Please design the cover that closes one end of a twin-cylinder air actuator and brings in its air. Datum: middle of the body's lower edge on the joint face; X across, Y up, Z outward.

- Body end: 50 x 34 mm; 15 mm bores at (±11.75, 15.5); 3 mm passages at (±18.5, 27.8); M4 threads at (±8.5, 30) and (±17, 4).
- Gasket, held in the body: beads at radius 7.8 to 9.3 round each bore, and at radius 2.7 to 4.2 round (±17.6, 27.8), open to the passage; a solid 6.4 mm web from each passage's bead toward (±9, 15.5); a 2.5 mm tie between the bores' beads at Y 15.5.
- M5 fittings: end face at (±17.25, 27.8), or sides at Y 28.5, Z 5, with 7.8 mm washers.
- Switch grooves in the body's sides at Y 9 and 22 must stay open.

Each port feeds its own bore and the passage beside it. Pressure reaches 1 MPa, one side at a time. The 6.2 cm³ exhausted per stroke must take at least 0.3 s, even with no outside restrictor. Stay within 12 mm thickness. 2,000 a year.

At 2,000 a year a die casting in A380 pays, because it forms the air channels, screw pockets and switch notches at once. The joint face is then machined flat for the gasket, and the ports are drilled and tapped. The end ports need a flat-ended drill: their floor over the air channel is 1.34 mm thick, and an ordinary 118 degree point would go 1.26 mm into it.

The cover is 9.5 mm thick. A channel 2.2 wide and 1.3 deep runs under the gasket's web from each port to its bore, and its outer end overlaps the passage. The rubber web roofs it, so no cross drilling is needed.

Each end port ends in a 0.4 mm hole. Choked air leaves at about 198 m/s x 0.126 mm² x 0.8 = 20 cm³/s, so 6.2 cm³ takes 0.31 s. The side ports break into the end ports outside this hole, so either connection is throttled.

Pressure on one bore's gasket area pushes with π x 9.3² x 1 = 272 N, little for four M4. Their heads sink into 4.4 mm pockets open to the edge. Cores 5 mm deep even the walls. Draft is 1.5 degrees outside and 3 in the cores.

The model, in build123d:

```python
"""Port cover."""

import math
from build123d import *

PITCH = {2.5: 0.45, 3: 0.5, 4: 0.7, 5: 0.8, 8: 1.25}
TAP_DRILL = {2.5: 2.05, 3: 2.5, 4: 3.3, 5: 4.2, 8: 6.8}
CLEAR = {2.5: 2.9, 3: 3.4, 4: 4.3, 5: 5.5}
TAP_RUN = 1.7  # pitches drilled beyond a thread
LEAD_IN = 0.4
SIDES = (1, -1)
BODY_W = 50
BODY_H = 34
BORE_Z = 15.5
BORE_Y = 11.75
BORES = [(s * BORE_Y, BORE_Z) for s in SIDES]
PORT_Y, PORT_Z, PORT_DEPTH, THROTTLE_D = 17.25, 27.8, 5.5, 0.4  # M5 x 0.8 air ports, each with a fixed throttle in its floor
GROOVE_Y = 22.5
GROOVE_ZS = (9, 22)
COVER_SCREWS = [(s * y, z) for y, z in ((8.5, 30), (17, 4)) for s in SIDES]
COVER_T, COVER_INSET, COVER_CORNER, COVER_EDGE, NOTCH_W = 9.5, 0.15, 0.8, 0.3, 4.5
DRAFT_OUT, DRAFT_IN = 1.5, 3
HEAD_POCKET_W, HEAD_POCKET_DEPTH, HEAD_POCKET_R = 8, 4.4, 0.5
BADGE_W, BADGE_H, BADGE_Y, BADGE_DEPTH = 13, 5, 4.2, 0.5
SIDE_PORT_Z, SIDE_PORT_BACK, SIDE_PORT_THREAD, SIDE_PORT_DEPTH = 28.5, 4.5, 4.6, 6.3
SIDE_SEAT_D, SIDE_SEAT_Y = 8, 24.55  # spot face for the plug's washer
SIDE_PORTS = [(s * SIDE_SEAT_Y, SIDE_PORT_Z, COVER_T - SIDE_PORT_BACK) for s in SIDES]
END_PORTS = [(s * PORT_Y, PORT_Z, COVER_T) for s in SIDES]
GASKET_FITTED = 1.2
GASKET_PLAY = 0.3
GASKET_R = 9.3
EAR_Y = 17.6
EAR_R = 4.2
NECK_END = (9, BORE_Z)
EARS = [(s * EAR_Y, PORT_Z) for s in SIDES]
NECK_ENDS = [(s * NECK_END[0], NECK_END[1]) for s in SIDES]
PLATE_T, PLATE_NECK_W = 1.5, 7.6  # only for the cover at the body's other end
CHANNEL_W, CHANNEL_DEPTH = 2.2, 1.3
FEEDS = [[port[:2], end] for port, end in zip(END_PORTS, NECK_ENDS)]  # each port to its own bore
LOOP_GROOVE_W = 6.6
RIB_W = 1.6
LOOP_TIE_ROOM = 2.3
UPPER_END = (-6.5, 18.3)
LOWER_X, LOWER_Y = (v - LOOP_GROOVE_W - RIB_W for v in UPPER_END)
CROSSOVERS = [[EARS[0], (11, UPPER_END[1]), UPPER_END],
              [EARS[1], (LOWER_X, 23.6), (LOWER_X, 13.5), (-11.3, LOWER_Y), (9.5, LOWER_Y)]]
LOOP_TIE = [(5, LOWER_Y), (5, UPPER_END[1])]
CORE_DEPTH, CORE_W, CORE_ROOT_R, CHAMBER_D = 5, 3, 0.6, 13  # coring that evens the walls
CORES = [[(-10.5, 3.2), (10.5, 3.2)], [(-3.2, 25), (3.2, 25)], [(0, 25), (0, 30.8)]]
BRIDGE_CORES = [[(0, 8.5), (0, 12.2)], [(0, 18.8), (0, 25)]]  # either side of the gasket's tie
UP, DOWN = (Align.CENTER, Align.CENTER, Align.MIN), (Align.CENTER, Align.CENTER, Align.MAX)
X = Vector(1, 0, 0)
Z = Vector(0, 0, 1)


def facing(point, way):
    """A place at the point whose Z looks along the way."""
    return Plane(origin=point, z_dir=way).location


def on(points, way=Z):
    return Locations(*[facing(point, way) for point in points])


def bore(d, depth, lead_in=0):
    Cylinder(d / 2, depth, align=DOWN, mode=Mode.SUBTRACT)
    if lead_in:
        Cone(d / 2, d / 2 + lead_in, lead_in, align=DOWN, mode=Mode.SUBTRACT)


def tapped(m, depth):
    bore(m, depth)
    bore(TAP_DRILL[m], depth + TAP_RUN * PITCH[m])


def channels(paths, width, z=0):
    """Round-ended tracks along lines of points."""
    with BuildSketch(Plane.XY.offset(z)) as sketch:
        for path in paths:
            for a, b in zip(path, path[1:]):
                SlotCenterPoint((Vector(a) + Vector(b)) / 2, b, width)
    return sketch.sketch


def port_outline(bridge, neck, grow=0):
    """Both bores with a bridge between them, and an ear round each passage."""
    with BuildSketch() as sketch:
        with Locations(*BORES):
            Circle(GASKET_R + grow)
        with Locations((0, BORE_Z)):
            Rectangle(2 * BORE_Y, bridge)
        with Locations(*EARS):
            Circle(EAR_R + grow)
        add(channels(zip(EARS, NECK_ENDS), neck + 2 * grow))
    return sketch.sketch


def plate_outline(grow=0):
    return port_outline(2 * (GASKET_R + grow), PLATE_NECK_W, grow)


def cored(sketches, depth):
    """Drafted pockets with round roots in a cover's inner face."""
    for sketch in sketches:
        core = extrude(sketch, depth, taper=DRAFT_IN, mode=Mode.PRIVATE).solid()
        add(core.fillet(CORE_ROOT_R, core.faces().sort_by(Axis.Z)[-1].edges()), mode=Mode.SUBTRACT)


def cover_casting(ports, stock=0):
    """The casting without its drilled holes: this cover with ports, the one for the body's other end without. Stock is left on the joint face."""
    with BuildPart() as cover:
        with BuildSketch(Plane.XY.offset(-stock)):
            with Locations((0, BODY_H / 2)):
                RectangleRounded(BODY_W - 2 * COVER_INSET, BODY_H - 2 * COVER_INSET, COVER_CORNER)
            add(channels([[(s * GROOVE_Y, z), (s * BODY_W, z)] for s in SIDES for z in GROOVE_ZS], NOTCH_W), mode=Mode.SUBTRACT)
        extrude(amount=COVER_T + stock, taper=DRAFT_OUT)
        chamfer(cover.faces().sort_by(Axis.Z)[-1].edges(), COVER_EDGE)
        pockets = [[(x, y), (x, y + math.copysign(HEAD_POCKET_W, y - BORE_Z))] for x, y in COVER_SCREWS]
        for seat in channels(pockets, HEAD_POCKET_W, COVER_T - HEAD_POCKET_DEPTH).faces():
            core = extrude(seat, HEAD_POCKET_DEPTH, taper=-DRAFT_IN, mode=Mode.PRIVATE).solid()
            add(core.fillet(HEAD_POCKET_R, core.faces().sort_by(Axis.Z)[0].edges()), mode=Mode.SUBTRACT)
        with BuildSketch(Plane.XY.offset(COVER_T)), Locations((0, BADGE_Y)):
            RectangleRounded(BADGE_W, BADGE_H, COVER_CORNER)
        extrude(amount=-BADGE_DEPTH, mode=Mode.SUBTRACT)
        cored([channels([line], CORE_W, -stock) for line in CORES], CORE_DEPTH + stock)
        if ports:
            with BuildSketch(Plane.XY.offset(-stock), mode=Mode.PRIVATE) as chambers, Locations(*BORES):
                Circle(CHAMBER_D / 2)
            cored([*chambers.sketch.faces(), *channels(BRIDGE_CORES, CORE_W, -stock).faces()], CORE_DEPTH + stock)
            cored([channels([line], CHANNEL_W, -stock) for line in FEEDS], CHANNEL_DEPTH + stock)
        else:
            extrude(Pos(0, 0, -stock) * plate_outline(GASKET_PLAY), PLATE_T + stock, taper=DRAFT_IN, mode=Mode.SUBTRACT)
            extrude(channels(CROSSOVERS, LOOP_GROOVE_W, PLATE_T), GASKET_FITTED, mode=Mode.SUBTRACT)
            extrude(channels([LOOP_TIE], LOOP_TIE_ROOM, PLATE_T), GASKET_FITTED, mode=Mode.SUBTRACT)
            extrude(channels(CROSSOVERS, CHANNEL_W, PLATE_T + GASKET_FITTED), CHANNEL_DEPTH, mode=Mode.SUBTRACT)
    return cover.part


with BuildPart() as cover:
    add(cover_casting(ports=True))
    with Locations(*COVER_SCREWS):
        Hole(CLEAR[4] / 2)
    with on(END_PORTS):
        tapped(5, PORT_DEPTH)
        bore(5, LEAD_IN, LEAD_IN)
        bore(THROTTLE_D, COVER_T)
    for side, port in zip(SIDES, SIDE_PORTS):
        with on([port], side * X):
            Cylinder(SIDE_SEAT_D / 2, 1, align=UP, mode=Mode.SUBTRACT)
            bore(5, SIDE_PORT_THREAD)
            bore(TAP_DRILL[5], SIDE_PORT_DEPTH)

result = cover.part
```
